Each rear leg of a survey boat's frame ends in a foot that swivels on a vertical pin. The pin is screwed into a barrel that is hinged on the hull, so the hull pitches freely, 5° each way. With the pin's axis as datum, the leg arrives from inboard at 30° to the horizontal and ends in a vertical cut 22 mm from the axis. It is aluminium box section, and the cut end measures 60 mm along the boat by 46 mm high. The pin's journal is 23.8 mm; two plastic bushes run on it, 30 mm outside, 12 mm deep, with 2.6 mm flanges. Between pin collar and top washer there are 59.7 mm for foot and flanges together. The swivel moves 2° each way. This joint alone keeps the hull from rolling: lifting a bow by its flank gives 80 N m, and waves add 1 kN vertically. The yearly need is 100, for salt water.

The roll moment wants the bushes as far apart as the pin allows. A foot 54 mm high fills the journal with 0.5 mm of end play and puts the bush centres 42 mm apart. Each then carries 80 / 0.042 = 1.9 kN, or under 7 MPa on its 24 × 12 mm.

The body is a block of 6061-T6, milled in two set-ups and welded to the leg. Its flat inboard face is 70 × 54 mm, which leaves 5 mm beside the leg and about 4 mm above and below for the weld. The block is 44 mm deep, so the 30 mm bore keeps 7 mm of wall at its thinnest. The outboard corners are rounded to 12 mm.

One plain bore runs right through, so both bush seats are in line. It is finished only after welding, because heat would pull it out of round. A 0.5 mm lead at each end starts the bushes straight.

The part in build123d (millimetres):

```python
"""Rear foot."""

from build123d import *

UP = (0, 0, 1)
DOWN = (0, 0, -1)
ON = (Align.CENTER, Align.CENTER, Align.MIN)
BLOCK_CORNER = 12
FOOT_W, FOOT_L, FOOT_H = 44, 70, 54
SWIVEL_D = 30


def at(point, toward=UP):
    """The place of a piece whose own z points that way."""
    return Plane(point, z_dir=toward).location


def boss(point, along, d, length, mode=Mode.ADD):
    with Locations(at(point, along)):
        Cylinder(d / 2, length, align=ON, mode=mode)


def bore(point, along, d, length):
    boss(point, along, d, length, Mode.SUBTRACT)


def weld_block(width, length, z0, height):
    """The weld face looks to -x; the far corners are round."""
    with BuildPart() as body:
        with BuildSketch(Plane.XY.offset(z0)) as plan:
            Rectangle(width, length)
            fillet(plan.vertices().group_by(Axis.X)[-1], BLOCK_CORNER)
        extrude(amount=height)
    return body.part


body = weld_block(FOOT_W, FOOT_L, 0, FOOT_H)
with BuildPart() as foot:
    add(body)
    bore((0, 0, 0), UP, SWIVEL_D, FOOT_H)
    with Locations(at((0, 0, 0)), at((0, 0, FOOT_H), DOWN)):
        Cone(SWIVEL_D / 2 + 0.5, SWIVEL_D / 2, 0.5, align=ON, mode=Mode.SUBTRACT)

result = foot.part
```
